One cabinet on a glass loader holds both electrical gear and compressed-air units, and a leaking hose must not spray the terminals. Design the wall between them. Inside, the cabinet is 614 mm high and 238 mm deep from the front sheet to the lips at the back; its folded corners have an inside radius of 2 mm. The lips are 2 mm thick and stand 568 mm apart; the back sheet is screwed on behind them. Cables and hoses up to 12 mm thick cross the wall in two bundles, each within a 71 mm circle. Their centres lie 108 mm behind the front sheet, 54 and 427 mm above the cabinet's floor. The lines themselves fill only 810 mm² of the lower circle and 100 mm² of the upper one. Two 8 mm hoses in the lower bundle carry compressed air on past the terminals and out through the cabinet's far side; their centres lie 29 mm from the bundle's. The edges must not cut them while the machine travels. The wall carries no other load, and 60 are made a year.

With no load to carry, the wall is a flat sheet that fills the section as far as the lips: 238 × 614 mm, in 2 mm DC01. It is laser cut, welded in and painted with the cabinet. Corners of 3 mm radius clear the 2 mm folds.

Both bundles pass through 80 mm holes. A rubber grommet in such a hole leaves 73 mm open, just enough for a 71 mm bundle, and covers the cut edge. The lower hole leaves 14 mm of sheet beneath it, so the bottom edge stays in one piece for welding. Making the holes equal means one grommet size. The grommets do not seal round the lines. Of each 4185 mm² opening, the lines alone would leave over 3300 mm² free in the lower grommet and over 4000 mm² in the upper one, and a leaking hose could spray through. The wall also ends 2 mm short of the back sheet, over the 568 mm between the lips.

Three pieces of soft closed-cell foam close these gaps. Two are discs 100 mm across and 20 mm thick, slit for the lines and tied to them, which lie over the grommets on the air side, where a jet presses them to the wall. The third is asked of the back sheet's designer: a strip 10 mm wide, 4 mm thick and 565 mm long, stuck to that sheet where the wall's edge presses it to 2 mm. The wall then stops spray from the air side, but is still not airtight.

No wall can stop a leak in the two compressed-air hoses that run on past the terminals. So the hoses' designer is asked to lay each in a sleeve of plastic hose, 12 mm outside and 10 mm inside, which begins on the air side of the foam and ends outside the cabinet, so that a leak blows out at the sleeve's ends. The sleeves reach 29 + 6 = 35 mm from the bundle's centre, so the bundle keeps within its 71 mm circle. The program below draws the sheet alone; until the foam and the sleeves are fitted, a leak can still spray the terminals.

The part in build123d (millimetres):

```python
"""Partition, drawn flat about its middle: x runs to the cabinet's back, y up.

CABINET is the outside size. PARTITION_Y counts from the front sheet's outer face, PARTITION_Z from half height.
The air side is toward +z: there a foam disc covers each grommet. A foam strip, asked of the back sheet's designer, is to seal the rear edge.
"""

from build123d import *

CABINET = (1800, 242, 618)
CABINET_T = 2
PARTITION_HOLE = 80
PARTITION_Y = 110
PARTITION_Z = (-253, 120)


def outline(corners):
    """A polygon; a corner with a third number is rounded to that radius."""
    with BuildSketch() as sketch:
        Polygon(*[c[:2] for c in corners], align=None)
        for x, y, radius in (c for c in corners if len(c) == 3):
            fillet(sketch.vertices().sort_by_distance((x, y, 0))[0], radius)
    return sketch.sketch


def oblong(w, h, radius=0):
    return outline([(x, y, radius) if radius else (x, y) for x, y in ((-w / 2, -h / 2), (w / 2, -h / 2), (w / 2, h / 2), (-w / 2, h / 2))])


INSIDE_H = CABINET[2] - 2 * CABINET_T
shape = oblong(CABINET[1] - 2 * CABINET_T, INSIDE_H, 3)
thickness = CABINET_T
holes = [(PARTITION_Y - CABINET[1] / 2, z, PARTITION_HOLE) for z in PARTITION_Z]

with BuildPart() as part:
    with BuildSketch():
        add(shape)
        for x, y, d in holes:
            with Locations((x, y)):
                Circle(d / 2, mode=Mode.SUBTRACT)
    extrude(amount=thickness)

result = part.part
```
